Design the body-side half of a toy robot's left thigh. Datum: the hip axis, sideways, and an upright plane square to it. The thigh's halves meet at a joint that crosses this plane at knee height and leans 2.6°, so that at the hip it lies 2.4 mm on your side.

The pelvis wall is 10.3 mm from the upright plane. From it comes a hip stub that must turn with the thigh: an 8 mm square, measured 10 mm from the plane, tapering 0.7° a side and ending 2.4 mm beyond the plane.

A link's boss, 5.4 mm across, lies 10 mm behind and 4.5 mm below the hip. Its tip is 9.9 mm from the plane. It stays put while the thigh swings, and must stop the swing at 12° each way. From it the link, 6 mm thick and centred 3 mm on your side of the plane, runs down through the thigh into the boot.

The knee is 52 mm below: a journal about 7.2 mm across, in a boot whose opening is 10.4 mm from the plane. Outside that opening the boot's knee disc, 20 mm across, reaches out to 18.3 mm. Two 0.8 mm leads with a plug pass from the boot to the pelvis, 8.3 mm above the hip.

The outer half has 4.3 mm screw bosses: 12.2 mm ahead at knee height, ending 1 mm on your side, and 8.4 mm ahead of and below the hip, ending 3 mm on your side. Its 3.4 mm locating peg, 6 mm ahead of and 24 mm below the hip, ends 4.5 mm on your side. Load: 27 N up the leg. 200,000 yearly.

The hip stub decides this part. Its square sits in a hub 12.6 mm across that runs the full 12.4 mm depth, with 0.04 mm of play, so the leg can hardly tilt on its key. The hub goes 2.4 mm past the upright plane, and so 4.8 mm past the joint, to where the square ends, and can nest in the outer half.

The face toward the pelvis is cut flat at 10 mm, which leaves 0.3 mm to the wall. In it is a curved slot, 5.7 mm wide, centred on the hip. It guides the link's boss, and its ends stop the swing at 12°, so no separate stop is needed.

Below, a tongue 10.1 mm deep enters the boot. Its 7.3 mm eye leaves the journal about 0.1 mm.

The leads' exit is a notch open to the joint plane, so they are laid in with their plug on and not threaded.

Both screw wells open on this side, where boot and pelvis hide them. ABS, 1.5 mm wall, two-plate mould.

The part in build123d (millimetres):

```python
"""Left thigh inner. The origin lies in the upright plane, 143 mm below the hip axis; x points away from the pelvis, y backward and z up."""

import math
from functools import cache
from itertools import accumulate
from typing import NamedTuple
from build123d import *

HIP_Z, KNEE_Z = 143, 91
LEG_X = 28  # each leg's own origin from the middle
SPLAY = math.tan(math.radians(2.6))  # the legs' seams run outward toward the floor
STRIDE = 12
WALL = 1.5
DRAFT, BOSS_DRAFT = 1.5, 0.7
SEAM = 0.05  # each rim stands this far off the parting, so that the bosses take the screws' pull
REACH = 45  # bosses and ribs are drawn so far, and end in the wall
PILOT, CLEAR_HOLE, COUNTERBORE = 1.7, 2.3, 4.4  # the pilot narrows to 1.55 over the screw's grip
BOSS, HEAD_BOSS, BOSS_FLOOR, BOSS_NEST = 4.3, 6.7, 1.4, 1
PEG, PEG_PLAY = 2.4, 0.08  # pegs of trim pieces, and the room for their cement
PIVOT = 7


class Form(NamedTuple):
    """A skin, lofted through rows. pull: the axis along which its halves part. edge: how far its corners are rounded.
    crown: the bulge of its broad side. lean: its draft. flat: creased at each row. taper: how much narrower it is behind."""
    rows: tuple
    pull: str
    edge: float = 1.5
    crown: float = 0.4
    lean: float = 3
    flat: bool = False
    splay: float = 0
    taper: float = 0


def sideways(rows, side):
    """Rows (z, front, back, outer half width, inner half width, corner cut) as those of the outer (1) or the inner (-1) half."""
    return tuple((z, front, back, outer if side > 0 else inner, *[cut] * 4) for z, front, back, outer, inner, cut in rows)


LEAD_D = 0.8
HIP_KEY = 8
HIP_FACE = 18
HIP_HUB = 12.6
HIP_NEST = 2
LEG_PLAY = 0.1
LINK_OFFSET = (10, -4.5)  # the parallelogram's short side, at hip and knee
LINK_X = -3
LINK_T = 6
LINK_BOSS = 5.4
HIP_WIRE_Z = 151.3
THIGH = ((95, -23, 7.5, 15, 16.6, 4), (101, -23.6, 8.5, 15.1, 16.8, 4), (115, -21.6, 11.3, 14.1, 16.2, 4), (119, -20.5, 12.1, 13.7, 14.6, 4), (130, -16.6, 14.3, 12.6, 13.6, 4), (143, -11.3, 16, 11, 11.8, 4),
         (150, -7.8, 13.8, 9.8, 10.6, 3.5), (153.9, -3.8, 8, 7.4, 9, 3))
THIGH_FORM = {s: Form(sideways(THIGH, s), "x", edge=1, lean=4, splay=SPLAY) for s in (-1, 1)}
PELVIS_ROOM = ((HIP_FACE - LEG_X, 160), (HIP_FACE - LEG_X, 131.3), (-19, 122.9), (-19, 160))  # x, z: where the thigh gives way to the pelvis
TONGUE, TONGUE_W = ((-16, 99), (-17.3, 91), (-15.8, 83.6), (-8, 83), (0, 84), (5.3, 86.5), (6.6, 91), (5, 99)), 10.1
PANEL_PEGS = ((-7, 108.5), (2, 132))
THIGH_PEG, HIP_SCREW = (-6, 119, -1.5), (0, HIP_Z, 2.4)  # y, z, where the bosses meet
HIP_TIP_HOLE = 1.4  # room for the hip screw's point, through the wall under the thigh's panel
THIGH_SCREWS = ((-12.2, KNEE_Z, -1), (-8.4, 134.6, -3))  # in the tongue, and one that the pelvis hides
KNEE_R = 10
THIGH_GRIP = (-13.5, 124, 3)


def half_outline(form, row):
    """The corners (along the parting, along the pull) of a row's half section."""
    if len(row) == 5:  # an oval
        _, v0, v1, h, n = row
        turns = [math.radians(t) for t in (0, 9, 27, 48, 69, 90, 111, 132, 153, 171, 180)]
        grow = (1, 1.008, 1.017, 1.022, 1.02, 1.014, 1.02, 1.022, 1.017, 1.008, 1)
        ring = [(math.cos(t) * r, math.sin(t) * r) for t, g in zip(turns, grow) for r in [g * (abs(math.cos(t)) ** n + math.sin(t) ** n) ** (-1 / n)]]
        return [((v0 + v1) / 2 - (v1 - v0) / 2 * c * (1 - 0.05 * s), h * s) for c, s in ring]
    _, v0, v1, h, a0, b0, a1, b1 = row
    h0, h1, lean = h - form.crown, h - form.crown - form.taper, math.tan(math.radians(form.lean))
    return [(v0, 0), (v0 + lean * (h0 - b0), h0 - b0), (v0 + a0, h0), ((v0 + a0 + v1 - a1) / 2, h - form.taper / 2), (v1 - a1, h1), (v1 - lean * (h1 - b1), h1 - b1), (v1, 0)]


def through(rows, count):
    """So many rows at even steps, on curves that pass through the given ones and never overshoot them."""
    steps = [math.hypot(b[0] - a[0], max(abs(v - u) for u, v in zip(a[1:4], b[1:4]))) for a, b in zip(rows, rows[1:])]
    rates = [[(v - u) / h for u, v in zip(a, b)] for a, b, h in zip(rows, rows[1:], steps)]
    slopes = [rates[0], *([2 * p * q / (p + q) if p * q > 0 else 0 for p, q in zip(a, b)] for a, b in zip(rates, rates[1:])), rates[-1]]
    starts, out = [0, *accumulate(steps)], []
    for i in range(count):
        s = i * starts[-1] / (count - 1)
        k = max(j for j in range(len(steps)) if starts[j] <= s)
        t, h = (s - starts[k]) / steps[k], steps[k]
        out.append([(1 + 2 * t) * (1 - t) ** 2 * a + t * (1 - t) ** 2 * h * p + t * t * (3 - 2 * t) * b + t * t * (t - 1) * h * q for a, b, p, q in zip(rows[k], rows[k + 1], slopes[k], slopes[k + 1])])
    return out


def inset(nets, wall, closed):
    """Sections (level, corners) moved in by a wall's thickness, square to the skin."""
    out = []
    for k, (level, corners) in enumerate(nets):
        moved, n = [], len(corners)
        for j, p in enumerate(map(Vector, corners)):
            sides = [(Vector(corners[(i + 1) % n]) - Vector(corners[i])).normalized() for i in (j - 1, j) if closed or 0 <= i < n - 1]
            way = Vector(sides[0].Y + sides[-1].Y, -sides[0].X - sides[-1].X).normalized() * (-1 if closed else 1)
            if len(sides) == 1:
                way = Vector(math.copysign(1, way.X), 0)
            slopes = [math.hypot(1, (Vector(near[j]) - p).dot(way) / (at - level)) for at, near in nets[max(k - 1, 0):k] + nets[k + 1:k + 2]]
            moved.append(tuple(p + way * wall * min(sum(slopes) / len(slopes), 3) / abs(way.cross(sides[0]).Z))[:2])
        out.append((level, moved))
    return out


def between(nets, low, high):
    """The sections from one level to another; the outermost are moved there."""
    def at(level):
        k = min(max(sum(n[0] <= level for n in nets) - 1, 0), len(nets) - 2)
        t = min(max((level - nets[k][0]) / (nets[k + 1][0] - nets[k][0]), -0.3), 1.3)
        return level, [(a + (c - a) * t, b + (d - b) * t) for (a, b), (c, d) in zip(nets[k][1], nets[k + 1][1])]
    return [at(low), *(n for n in nets if low + 0.3 < n[0] < high - 0.3), at(high)]


def rounded_curve(points, edge):
    """One smooth curve along a polygon, with its corners rounded over a length."""
    poles = [points[0]]
    for a, b in zip(points, points[1:]):
        f = min(edge / (b - a).length, 1 / 3)
        poles += [a + (b - a) * f, b + (a - b) * f, b] if edge else [b]
    return Edge.make_bspline(poles, [0, 0, 0, *range(len(poles) - 2), *[len(poles) - 3] * 3], 3)


def spot(pull, u, v, z):
    """The point u along the pull, v along the parting and z high."""
    return Vector({"x": (u, v, z), "y": (v, u, z), "z": (v, z, u)}[pull])


def parting(form, side, off=0):
    """The plane where a form's halves meet, facing that side."""
    return Plane(spot(form.pull, side * off, 0, KNEE_Z), z_dir=spot(form.pull, side, 0, side * form.splay))


@cache
def skin(form, side, wall=0, seam=SEAM):
    """The half of a form on one side of its parting. With a wall: the room inside it; with a negative one: the skin raised by so much."""
    closed = isinstance(form.rows[0][1], tuple)
    rows = form.rows if form.flat else through(form.rows, 3 * len(form.rows))
    nets = [(r[0], list(r[1]) if closed else half_outline(form, r)) for r in rows]
    if wall:
        low, high = nets[0][0] + (-1 if closed else wall), nets[-1][0] - wall
        nets = between(inset(nets, wall, closed), low, high)
        if not form.flat:
            nets = [(r[0], list(zip(r[4::2], r[5::2]))) for r in through([(z, c[0][0], c[-1][0], c[len(c) // 2][1], *(v for p in c for v in p)) for z, c in nets], len(rows))]
    wires = []
    for level, corners in nets:
        if closed:
            wires.append(rounded_polygon([spot("y", side * level, v, z) for v, z in corners], form.edge))
            continue
        tilt = math.tan(math.radians(DRAFT)) * (1 - 2 * (level - nets[0][0]) / (nets[-1][0] - nets[0][0]))  # draft on both ends
        ends = [(p[0] - (q[0] - p[0]) / q[1], -1) for p, q in (corners[:2], corners[:-3:-1])]
        points = [spot(form.pull, side * u + form.splay * (KNEE_Z - level), v, level + tilt * u) for v, u in (ends[0], *corners[1:-1], ends[1])]
        wires.append(Wire([rounded_curve(points, form.edge * (len(form.rows[0]) > 5)), Edge.make_line(points[-1], points[0])]))
    return Solid.make_loft(wires, form.flat).split(parting(form, side, seam if wall <= 0 else -0.5))


def grown(outline, by):
    """A polygon moved outward all round."""
    area = sum(a[0] * b[1] - a[1] * b[0] for a, b in zip(outline, (*outline[1:], outline[0])))
    return inset([(0, outline), (1, outline)], -by if area > 0 else by, True)[0][1]


def box_outline(v0, v1, z0, z1):
    return (v0, z0), (v1, z0), (v1, z1), (v0, z1)


def polar(at, r, degrees):
    return at[0] + r * math.cos(math.radians(degrees)), at[1] + r * math.sin(math.radians(degrees))


def rounded_polygon(points, edge):
    """A polygon with an arc in each corner, which begins so far before the corner."""
    arcs = []
    for a, p, b in zip(points[-1:] + points, points, points[1:] + points[:1]):
        if (a - p).cross(b - p).length < 1e-6:
            continue
        reach = min(edge, 0.42 * (a - p).length, 0.42 * (b - p).length)
        arcs.append(Edge.make_tangent_arc(p + (a - p).normalized() * reach, p - a, p + (b - p).normalized() * reach))
    return Wire([e for arc, after in zip(arcs, arcs[1:] + arcs[:1]) for e in (arc, Edge.make_line(arc @ 1, after @ 0))])


def prism(outline, pull, start, end, draft=DRAFT, edge=0, true=None):
    """An outline (along the parting, high) drawn along the pull. It narrows from start to end by the draft, and has its given size at start, or at true."""
    slope, true = math.tan(math.radians(draft)) * math.copysign(1, end - start), start if true is None else true
    a, b = ([spot(pull, u, v, z) for v, z in grown(outline, (true - u) * slope)] for u in (start, end))
    if edge:
        return Solid.make_loft([rounded_polygon(ring, edge) for ring in (a, b)], True)
    sides = [(a[k - 1], a[k], b[k], b[k - 1]) for k in range(len(a))]
    return Solid(Shell([Face(Wire.make_polygon(ring)) for ring in (a, b, *sides)])).fix()


def rib(outline, pull, tip, side):
    """A rib from its tip to the wall on that side."""
    return prism(outline, pull, tip, side * REACH, -BOSS_DRAFT)


def turned(profile, pull, at=(0, 0), side=1):
    """A profile (radius, along the pull), turned about the pull through a place (along the parting, high)."""
    face = Face(Wire.make_polygon([spot(pull, side * u, at[0], at[1] + r) for r, u in profile]))
    return Solid.revolve(face, 360, Axis(spot(pull, 0, *at[:2]), spot(pull, 1, 0, 0)))


def peg(d, pull, at, start, end, draft=BOSS_DRAFT, bore=0, lead=0):
    """A pin, hole or tube along the pull, d across at its start and wider toward its end by the draft; lead: a chamfer at its start."""
    way, wide = math.copysign(1, end - start), d / 2 + abs(end - start) * math.tan(math.radians(draft))
    tip = ((d / 2 - lead, start), (d / 2, start + way * abs(lead))) if lead else ((d / 2, start),)
    mouth = ((bore / 2, start + way * 0.25), (bore / 2 + 0.2, start)) if bore else ((0, start),)
    narrow = bore and bore / 2 - abs(end - start) * math.tan(math.radians(BOSS_DRAFT))
    return turned((*mouth, *tip, (wide, end), (narrow, end)), pull, at)


def slot_outline(at, length, width):
    """A rectangle about a place."""
    return box_outline(at[0] - length / 2, at[0] + length / 2, at[1] - width / 2, at[1] + width / 2)


def behind(form, side):
    """All that lies behind the rim of a half."""
    return Solid.make_box(700, 700, 200, parting(form, side, SEAM - 200)).moved(Pos(-sum((parting(form, side).x_dir, parting(form, side).y_dir), Vector()) * 350))


def inside(features, core):
    """Bosses and ribs, ended in the middle of the wall."""
    return [solid for feature in features for solid in (feature & core).solids()]


def head_boss(pull, joint, side, d=HEAD_BOSS, reach=REACH):
    """The well for a screw's head, in the half on that side. A joint is (along the parting, high, where the bosses meet)."""
    return peg(d, pull, joint, joint[2] - side * BOSS_NEST, side * reach, lead=0.2)


def head_hole(pull, joint, side):
    """The socket that pilots the other half's boss, the screw's hole, and the room for its head and the driver."""
    meet, r = side * joint[2], BOSS / 2 + 0.1
    return turned(((0, meet - BOSS_NEST - 0.1), (r + 0.3, meet - BOSS_NEST - 0.1), (r, meet - BOSS_NEST + 0.3), (r, meet), (CLEAR_HOLE / 2, meet), (CLEAR_HOLE / 2, meet + BOSS_FLOOR),
                   (COUNTERBORE / 2, meet + BOSS_FLOOR), (COUNTERBORE / 2 + (REACH - meet) * math.tan(math.radians(BOSS_DRAFT)), REACH), (0, REACH)), pull, joint, side)


def pilot_boss(pull, joint, side):
    return peg(BOSS, pull, joint, joint[2], side * REACH, bore=PILOT, lead=0.25)


def lead_fork(y, z, x):
    """A rib of an outer half, slit for a pair of leads."""
    return rib(slot_outline((y, z), 4.4, 1.2), "x", x - 2.5, 1) - prism(slot_outline((y, z), LEAD_D + 0.1, 4), "x", x + 1.1, x - 3, -3)


LINK_KNEE, LINK_HIP = ((LINK_OFFSET[0], z + LINK_OFFSET[1]) for z in (KNEE_Z, HIP_Z))
LINK_REACH = LEG_X + LINK_X - HIP_FACE - 0.1  # of the link's upper boss, to the thigh's inner face


@cache
def thigh_body(side, wall=0):
    form = THIGH_FORM[side]
    cuts = [peg(2 * (KNEE_R + 0.5 + wall), "x", (0, KNEE_Z), side * (TONGUE_W - wall), side * 25, DRAFT)]  # room for the knee disc
    if side < 0:
        cuts += [prism(grown(PELVIS_ROOM, wall), "y", -30, 30, 0)]
    tongue = prism(grown(TONGUE, -wall), "x", -side * 2, side * (TONGUE_W - wall), edge=3, true=0).split(parting(form, side, -0.5 if wall else SEAM))
    return skin(form, side, wall).cut(*cuts) + tongue


@cache
def thigh_core(side):
    return thigh_body(side, WALL / 2) + behind(THIGH_FORM[side], side)


def thigh_notches(side):
    """The way for the wires and the link into the boot; in the inner half also the wires' way out to the pelvis, which is open to the seam."""
    cuts = [prism(((-8.3, 80), (9, 80), (9, 93.5), (2, 93.5), (-8.3, 89)), "x", -side * 2, side * (TONGUE_W - WALL - 0.3), 1),
            prism(box_outline(2.5, 12, 92, 103.5), "x", -side * 2, LINK_X + side * (LINK_T / 2 + 0.8), 1)]
    return cuts + [prism(box_outline(-2.8, 2.8, HIP_WIRE_Z - 1, 156), "x", 0, HIP_FACE - LEG_X - 1, 1, true=HIP_FACE - LEG_X)] * (side < 0)


def hip_key(play=0, start=HIP_FACE - LEG_X, end=HIP_SCREW[2]):
    """The stub's tapered square, in the thigh."""
    return prism(slot_outline((0, HIP_Z), HIP_KEY + play, HIP_KEY + play), "x", start, end, BOSS_DRAFT, edge=1.3 + play / 2, true=HIP_FACE - LEG_X)


def arc_slot(centre, at, swing, d, start, end):
    """The room of a pin along x, d across, that swings each way about a centre."""
    r, middle = math.dist(centre, at), math.degrees(math.atan2(at[1] - centre[1], at[0] - centre[0]))
    with BuildPart() as slot:
        with BuildSketch(Plane.YZ.offset(start)):
            SlotArc(Edge.make_three_point_arc(*(polar(centre, r, middle + k * swing) for k in (-1, 0, 1))), d)
        extrude(amount=end - start)
    return slot.part


def thigh_half(side):
    face = HIP_FACE - LEG_X
    with BuildPart() as thigh:
        add(thigh_body(side))
        add(thigh_body(side, WALL), mode=Mode.SUBTRACT)
        add(thigh_notches(side), mode=Mode.SUBTRACT)
        meet, hub_end = THIGH_PEG[2], HIP_SCREW[2]
        if side > 0:
            bosses = [pilot_boss("x", joint, side) for joint in (*THIGH_SCREWS, HIP_SCREW)]
            bosses += [peg(HIP_HUB + 2.8, "x", HIP_SCREW, hub_end - HIP_NEST, REACH, bore=HIP_HUB + 0.15)]
            bosses += [peg(4.2, "x", THIGH_PEG, meet + 0.1, REACH) + peg(3.4, "x", THIGH_PEG, meet - 3, 0, lead=0.3), lead_fork(*THIGH_GRIP)]
            bosses += [peg(PEG + 2.2, "x", at, 8, REACH) for at in PANEL_PEGS]
            bosses += [rib(slot_outline(LINK_HIP, 1.2, 6.4), "x", LINK_X + LINK_REACH + 0.2, side)]  # the link's upper end rests on it
        else:
            bosses = [head_boss("x", joint, side) for joint in THIGH_SCREWS] + [peg(6, "x", THIGH_PEG, meet, -REACH, bore=3.6), peg(HIP_HUB, "x", HIP_SCREW, hub_end, -REACH, 0.55, lead=0.4)]
        add(inside(bosses, thigh_core(side)))
        add(peg(PIVOT + LEG_PLAY + 0.2 * (side < 0), "x", (0, KNEE_Z), side * 7, side * 12, 0), mode=Mode.SUBTRACT)  # the inner journal is the thicker by its draft
        if side > 0:
            add([peg(PEG + PEG_PLAY, "x", at, 16, 7, 0.55) for at in PANEL_PEGS], mode=Mode.SUBTRACT)
            add(peg(HIP_TIP_HOLE, "x", HIP_SCREW, hub_end, 16, 0), mode=Mode.SUBTRACT)
        else:
            add([*(head_hole("x", joint, side) for joint in THIGH_SCREWS), hip_key(0.04, face - 1, hub_end + 1)], mode=Mode.SUBTRACT)
            add(arc_slot((0, HIP_Z), LINK_HIP, STRIDE - 0.7, LINK_BOSS + 0.3, face - 1, face + WALL + 0.1), mode=Mode.SUBTRACT)  # guides the link's boss; its ends stop the stride
    return thigh.part


@cache
def make_left_thigh_inner():
    return thigh_half(-1)


result = make_left_thigh_inner()
```
